Two of these, 200 a year, drive a large open ring gear on a pipe-cutting machine; at times one of them carries the whole load. The gear has 250 teeth of module 1.5, is 12 mm wide and lies 202.5 mm away between centres.

Distances are behind the gear's front face. Two 12 × 28 × 8 ball bearings have their outer end faces at 24.5 and 47.5 mm, with a 7 mm spacer between their inner rings. A roller-chain sprocket of 12 mm bore runs at 53.5 mm; its hub reaches back to 67. On one shaft the hub has an M6 set screw at 62.5; on the other it is clamped, so that this pinion can be turned into mesh. A cover stands 1 mm in front of the gear. Peak torque is 7.6 N m at each shaft, at up to 45 rpm, with dust on the teeth.

The teeth hang in front of the bearings, so I cut them on the shaft and avoid a joint there. Twenty teeth of module 1.5 put the centres right: 1.5 × 270/2 = 202.5 mm. They are 13 mm wide, to cover the gear's 12.

At peak the tooth force is 7.6/0.015 = 507 N, or 539 with its radial part. It acts 22.5 mm ahead of the front bearing's middle, which gives 12.1 N m and 72 MPa in the 12 mm shaft. Tooth bending is about 88 MPa. 42CrMo4 takes both; it is turned, hobbed, ground for the bearings and nickel plated.

A 16 mm collar between teeth and bearing gives the inner ring its shoulder. Behind the rear bearing, a circlip groove holds the stack together. The last 11 mm carry a flat 0.8 mm deep for the one sprocket's set screw. The clamped hub doesn't need it and grips the round beside it; I cut it on both shafts, so that they stay one part.

The model, in build123d:

```python
"""Pinion. Teeth cut on the shaft"""

from math import acos, cos, pi, radians, sin, tan
from build123d import *

Z = Vector(0, 0, 1)
SIDES = (-1, 1)
MODULE = 1.5
PINION_TEETH = 20
PINION_BACKLASH = 0.1
PAD_X = -26
PINION_W, PINION_COLLAR_D, PINION_REAR, CLIP_GROOVE = 13, 16, -70, (11.5, 1.3)
BEARING_FLANGE, FLAT_L, FLAT_DEPTH = (30.5, 1.5), 11, 0.8
BRACKET_T = 20
BRACKET_REAR = PAD_X - BRACKET_T
BEARINGS = {"608": (8, 12.5, 22, 7), "6001": (12, 17.1, 28, 8), "6900": (10, 13.8, 22, 6)}  # bore, inner ring, outside, width


def box(xs, ys, zs, mode=Mode.ADD):
    with Locations((sum(xs) / 2, sum(ys) / 2, sum(zs) / 2)):
        Box(abs(xs[1] - xs[0]), abs(ys[1] - ys[0]), abs(zs[1] - zs[0]), mode=mode)


def turned(*profile, mode=Mode.ADD):
    """Revolves a profile of (diameter, z) about z."""
    with BuildSketch(Plane.XZ) as section:
        Polygon(*[(d / 2, z) for d, z in profile], align=None)
    revolve(section.sketch.faces(), Axis.Z, mode=mode)


def spur_gear(module, teeth, backlash):
    """Involute teeth of 20 degrees, the first on +x."""
    r, pressure = module * teeth / 2, radians(20)
    base, root, tip = r * cos(pressure), r - 1.25 * module, r + module
    half = lambda at: (pi * module / 2 - backlash) / (2 * r) + tan(pressure) - pressure - (tan(acos(min(base / at, 1))) - acos(min(base / at, 1)))
    point = lambda at, k, side: (at * cos(2 * pi * k / teeth + side * half(at)), at * sin(2 * pi * k / teeth + side * half(at)))
    with BuildSketch() as gear:
        if root > base + module:  # a large wheel's flanks are as good as straight
            Polygon(*[point(at, k, side) for k in range(teeth) for at, side in ((root, -1), (tip, -1), (tip, 1), (root, 1))], align=None)
        else:
            with BuildLine():
                for k in range(teeth):
                    Polyline(point(base, k - 1, 1), point(root, k - 1, 1), point(root, k, -1), point(base, k, -1))
                    Line(point(tip, k, -1), point(tip, k, 1))
                    for side in SIDES:
                        ThreePointArc(point(base, k, side), point(r, k, side), point(tip, k, side))
            make_face()
    return gear.sketch


FRONT_BEARING_X, REAR_BEARING_X = PAD_X + BEARING_FLANGE[1], BRACKET_REAR - BEARING_FLANGE[1]  # their outer faces; each stops on its flange
JOURNAL_D = BEARINGS["6001"][0]
PINION_PROFILE = [(0, PINION_REAR), (JOURNAL_D - 1.2, PINION_REAR), (JOURNAL_D, PINION_REAR + 0.6), (JOURNAL_D, REAR_BEARING_X - CLIP_GROOVE[1]), (CLIP_GROOVE[0], REAR_BEARING_X - CLIP_GROOVE[1]),
                  (CLIP_GROOVE[0], REAR_BEARING_X), (JOURNAL_D, REAR_BEARING_X), (JOURNAL_D, FRONT_BEARING_X), (PINION_COLLAR_D, FRONT_BEARING_X), (PINION_COLLAR_D, -PINION_W),
                  (MODULE * (PINION_TEETH + 2), -PINION_W), (MODULE * (PINION_TEETH + 2), 0), (0, 0)]

with BuildPart() as pinion:
    turned(*PINION_PROFILE[:-3], (0, -PINION_W))
    extrude(spur_gear(MODULE, PINION_TEETH, PINION_BACKLASH), PINION_W, dir=-Z)
    box((-JOURNAL_D, FLAT_DEPTH - JOURNAL_D / 2), (-JOURNAL_D, JOURNAL_D), (PINION_REAR, PINION_REAR + FLAT_L), Mode.SUBTRACT)

result = pinion.part
```
